Front half of the hand grip on a powered wagon. The rear half must share its form, though it has no buttons on its face.

Datum: the middle of the grip's lower edge, on the flat face where the halves meet, seen from the front. Two tubes, 18 wide and 15 deep, come up at 75 mm either side and end 42 up. Each has a 7.2 mm fore-and-aft hole 20 up.

The grip carries three buttons:
- a stop button for a 16 mm hole, on the front, reaching 20 behind it;
- a thumb button for a 12 mm hole, on the front, reaching 14 behind;
- a 12 mm push button facing down over the fingers, in the middle, on the joint between the halves.

A whole hand must fit between the tubes, below the bar. Loads are 200 N up and 300 N on the front. Outdoor use, 2,000 a year.

Two hollow halves let tubes, buttons and wires be laid in before closing. Glass-filled nylon takes knocks and the lift, and a 2.5 mm wall moulds evenly.

The grip is an inverted U, 180 mm wide and 72 high, with 30 mm legs. The hand gets an opening 120 wide and 34 high, 30 in the middle, where the downward button has its seat. Each half is 13 deep. Together they leave 23.5 mm behind the front face, enough for the stop button's 20.

To make one tool serve both halves, screw heads sit on one side and screw bosses at the mirrored places. Turned face to face, they meet. The leg's boss passes through the tube's hole, so that a lift doesn't rest on friction. It tapers from 7.0 mm at its root to 6.9 where it enters the 7.2 hole. With a root of 7.4 it would still be 7.3 there, and jam.

Only this half is then drilled: 16.5 mm at 58 left and 12.2 at 66 right, both 54 up. That is 12 above the tubes' ends, so the button bodies clear them.

The part in build123d (millimetres):

```python
"""Grip front. The same moulding, drilled for the stop button and the thumb button."""

from math import radians, tan
from build123d import *

PLAY = 0.1
HANDLE_X = 75
INNER_TUBE = (18, 15, 3)
LOCK_STOPS = (-225, -50, 0, 25)
INNER_TOP = 852
BRIDGE_TOP = 585
SHELL = 2.5
GRIP_W, GRIP_H, GRIP_BAR_H, GRIP_LEG_W, GRIP_T = 180, 72, 38, 30, 13
GRIP_SWELL_W, GRIP_SWELL_H, GRIP_SWELL_RAMP = 40, 4, 10
GRIP_FOOT, ASSIST_Y = BRIDGE_TOP - LOCK_STOPS[0], GRIP_H - GRIP_BAR_H - GRIP_SWELL_H
GRIP_SCREWS, STOP_AT, PANEL_HOLE = ((HANDLE_X, 20), (38, 53)), (-58, 54), 16.5
THUMB_AT, BUTTON_HOLE = (66, 54), 12.2


def bore(d, places, plane=Plane.XY, reach=600):
    """Through holes square to the plane."""
    with Locations(*[plane * Pos(*p) for p in places]):
        Cylinder(d / 2, reach, mode=Mode.SUBTRACT)


def post(d, z0, z1, places=((0, 0),), draft=0.0, mode=Mode.ADD):
    """Round bosses or blind holes, d across at z0, which narrow toward z1 by the draft."""
    with BuildSketch(Plane.XY.offset(z0)) as foot:
        with Locations(*places):
            Circle(d / 2)
    extrude(foot.sketch, amount=z1 - z0, taper=draft, mode=mode)


def half_shell(outline, depth, edge_r, inset=0.0, square=lambda edge: False):
    """One side of a moulded case: the outline, drawn in by inset, with draft and a rounded edge."""
    with BuildPart() as body:
        with BuildSketch():
            add(outline)
            if inset:
                offset(amount=-inset, kind=Kind.INTERSECTION)
        extrude(amount=depth - inset, taper=1.5)
        fillet([e for e in edges().group_by(Axis.Z)[-1] if not square(e)], edge_r - inset)
    return body.part


def screw_bosses(heads, pilots, depth, wall, seat, d, reach=None):
    """Counterbored bosses whose screws bear at seat, and bosses that take the screws of the other half."""
    if heads:
        post(d + 6.6, depth - wall / 2, seat - 2 if reach else 0, heads, 1)
        post(2 * d + 0.4, depth, seat, heads, 1, Mode.SUBTRACT)
        bore(d + 0.3, heads)
    if pilots:
        post(2 * d, depth - wall / 2, -(reach or 0), pilots, 0.6)  # slim enough for the leg's to pass through the tube's 7.2 mm hole
        post(0.85 * d, -(reach or 0), depth - wall, pilots, 0.6, Mode.SUBTRACT)


def grip_outline():
    with BuildSketch() as outline:
        Rectangle(GRIP_W, GRIP_H, align=(Align.CENTER, Align.MIN))
        Rectangle(GRIP_W - 2 * GRIP_LEG_W, GRIP_H - GRIP_BAR_H, align=(Align.CENTER, Align.MIN), mode=Mode.SUBTRACT)
        fillet(vertices().group_by(Axis.Y)[-1], 12)
        fillet(vertices().group_by(Axis.Y)[1], 9)
        x, under = GRIP_SWELL_W / 2, GRIP_H - GRIP_BAR_H
        Polygon((-x, ASSIST_Y), (x, ASSIST_Y), (x + GRIP_SWELL_RAMP, under), (-x - GRIP_SWELL_RAMP, under), align=None)
        fillet(vertices().filter_by(lambda v: abs(v.X) < x + GRIP_SWELL_RAMP + PLAY), 15)
    return outline.sketch


def channel(w, d, r, x, y0, y1):
    """The room of a tube that lies along y in the parting plane, with draft on its flanks."""
    with BuildPart() as room:
        with BuildSketch(Plane.XZ.offset(-y0)):
            flank = (d / 2) * tan(radians(1))
            Polygon((x - w / 2 - flank, 0), (x + w / 2 + flank, 0), (x + w / 2, d / 2), (x - w / 2, d / 2), align=None)
            fillet(vertices().group_by(Axis.Y)[-1], r)
        extrude(amount=y0 - y1)
    return room.part


GRIP_SEAT = INNER_TUBE[1] / 2 + 2


def grip_body(inset=0.0):
    return half_shell(grip_outline(), GRIP_T, 6, inset, lambda e: e.center().Y < inset + 1)


def make_grip_shell():
    w, d, r = INNER_TUBE
    (leg_x, leg_y), (bar_x, bar_y) = GRIP_SCREWS
    with BuildPart() as piece:
        add(grip_body())
        add(grip_body(SHELL), mode=Mode.SUBTRACT)
        for s in (-1, 1):
            with BuildSketch(Plane.XY.offset(1)):
                with Locations((s * HANDLE_X, INNER_TOP - GRIP_FOOT - 6)):
                    Rectangle(GRIP_LEG_W - SHELL, 1.5)
            rib = extrude(amount=GRIP_T, taper=-0.6, mode=Mode.PRIVATE)
            add(rib & grip_body(SHELL / 2))
            add(channel(w + PLAY, d + PLAY, r, s * HANDLE_X, -1, INNER_TOP - GRIP_FOOT), mode=Mode.SUBTRACT)
        screw_bosses([(-leg_x, leg_y), (-bar_x, bar_y)], [(leg_x, leg_y), (bar_x, bar_y)], GRIP_T, SHELL, GRIP_SEAT, 3.5, d / 2)
        with Locations(Pos(0, ASSIST_Y) * Rot(X=90)):
            Cylinder(BUTTON_HOLE / 2, 4 * SHELL, mode=Mode.SUBTRACT)  # for a 12 mm push button
    return piece.part


with BuildPart() as piece:
    add(make_grip_shell())
    bore(PANEL_HOLE, [STOP_AT])
    bore(BUTTON_HOLE, [THUMB_AT])

result = piece.part
```
